Two intermediate gears of a servo each need a pinion that spins on a fixed 1.5 mm pin and carries a wheel with a 3.0 mm bore; one design is to serve both, so 10,000 are made a year. Heights are from the floor the pinions run on, with a ceiling at 3.3 mm. In one gear the carried wheel is at the bottom, 1.2 mm wide, and the pinion drives a 44-tooth wheel at 1.95 to 3.05 mm, 8.1 mm away, with 0.023 N m. In the other the carried wheel is at the top, 1.1 mm wide, and the pinion drives a 43-tooth wheel at 0.15 to 1.65 mm, 7.95 mm away, with 0.10 N m. Both driven wheels have module 0.3, 20 degree pressure angle and shift -0.4.

Both centre distances fit ten teeth shifted out by 0.4, so one pinion serves, used one way up in one gear and upside down in the other.

It is 3.15 mm long, which leaves 0.15 mm of end play. Teeth fill 1.9 mm and cover either driven wheel. Over the other 1.25 mm they are ground down to a stub 3.03 mm across, which presses into the wheel's 3.0 mm bore. The cut-down teeth grip like a knurl, and the full teeth form the shoulder that sets the wheel's height.

At 0.10 N m the tooth force is 0.10 / 1.5 mm = 67 N on a 1.5 mm face. The flank pressure is then about 2,000 MPa, so 16MnCr5 is case-hardened to 60 HRC.

The 1.54 mm bore runs on the greased pin and leaves 0.47 mm under the tooth roots.

CAD program (build123d, mm):

```python
"""Small pinion, drawn with its stub on top, as in the gear that carries its wheel at the top; in the other gear it stands upside down."""

from math import acos, cos, degrees, pi, radians, sin, tan
from typing import NamedTuple
from build123d import *

class Teeth(NamedTuple):
    module: float
    count: int
    shift: float
    topping: float = 0  # the tips are turned back so far, which leaves them a land
    backlash: float = 0.015

    @property
    def tip_d(self):
        return self.module * (self.count + 2 + 2 * self.shift) - 2 * self.topping

    @property
    def root_d(self):
        return self.module * (self.count - 2.5 + 2 * self.shift)


PRESSURE_ANGLE, PINION_TOPPING = 20, 0.03
SMALL_PINION = Teeth(0.3, 10, 0.4, PINION_TOPPING)  # the same in both gears


def polar(origin, length, angle):
    return (origin[0] + length * cos(radians(angle)), origin[1] + length * sin(radians(angle)))


PIN_RUN_D = 1.54
BORE_EDGE = 0.1  # lead-in of small bores
STUB_PRESS = 0.03  # a pinion's teeth, ground down to a stub, bite into its wheel's ground bore like a knurl
SMALL_BORE = 3
SMALL_PINION_L, SMALL_STUB_L = 3.15, 1.25  # the shoulder keeps the wheel carried at the top clear of the 43-tooth wheel below it


def edges_at(part, z):
    return part.edges().filter_by_position(Axis.Z, z - 0.001, z + 0.001).filter_by(Plane.XY)


def rounds_at(part, z, d):
    return [e for e in edges_at(part, z).filter_by(GeomType.CIRCLE) if abs(2 * e.radius - d) < 0.001]


def gear_outline(teeth):
    """Involute teeth with round roots; one tooth points along +X."""
    angle = radians(PRESSURE_ANGLE)
    base, tip, root = teeth.module * teeth.count / 2 * cos(angle), teeth.tip_d / 2, teeth.root_d / 2
    thickness = teeth.module * (pi / 2 + 2 * teeth.shift * tan(angle)) - teeth.backlash
    involute = lambda a: tan(a) - a
    half = lambda r: degrees(thickness / (teeth.module * teeth.count) + involute(angle) - involute(acos(min(base / r, 1))))
    foot, pitch = root + 0.25 * teeth.module, 360 / teeth.count
    radii = [foot + (tip - foot) * k / 5 for k in range(6)]
    with BuildSketch() as outline:
        with BuildLine():
            for turn in (k * pitch for k in range(teeth.count)):
                rise = [polar((0, 0), r, turn - half(r)) for r in radii]
                fall = [polar((0, 0), r, turn + half(r)) for r in reversed(radii)]
                Spline(rise)
                ThreePointArc(rise[-1], polar((0, 0), tip, turn), fall[0])
                Spline(fall)
                ThreePointArc(fall[-1], polar((0, 0), max(root, foot - foot * radians(pitch / 2 - half(foot)) * 0.7), turn + pitch / 2), polar((0, 0), foot, turn + pitch - half(foot)))
        make_face()
    return outline.sketch


teeth = SMALL_PINION
length = SMALL_PINION_L
stub_l = SMALL_STUB_L
wheel_bore = SMALL_BORE

stub_r = (wheel_bore + STUB_PRESS) / 2
with BuildPart() as gear:
    extrude(gear_outline(teeth), amount=length)
    with BuildSketch(Plane.XZ):
        Polygon((stub_r, length - stub_l), (teeth.tip_d, length - stub_l), (teeth.tip_d, length), (stub_r - BORE_EDGE, length), (stub_r, length - BORE_EDGE), align=None)
    revolve(axis=Axis.Z, mode=Mode.SUBTRACT)
    Hole(PIN_RUN_D / 2)
    chamfer(rounds_at(gear, 0, PIN_RUN_D) + rounds_at(gear, length, PIN_RUN_D), BORE_EDGE)

result = gear.part
```
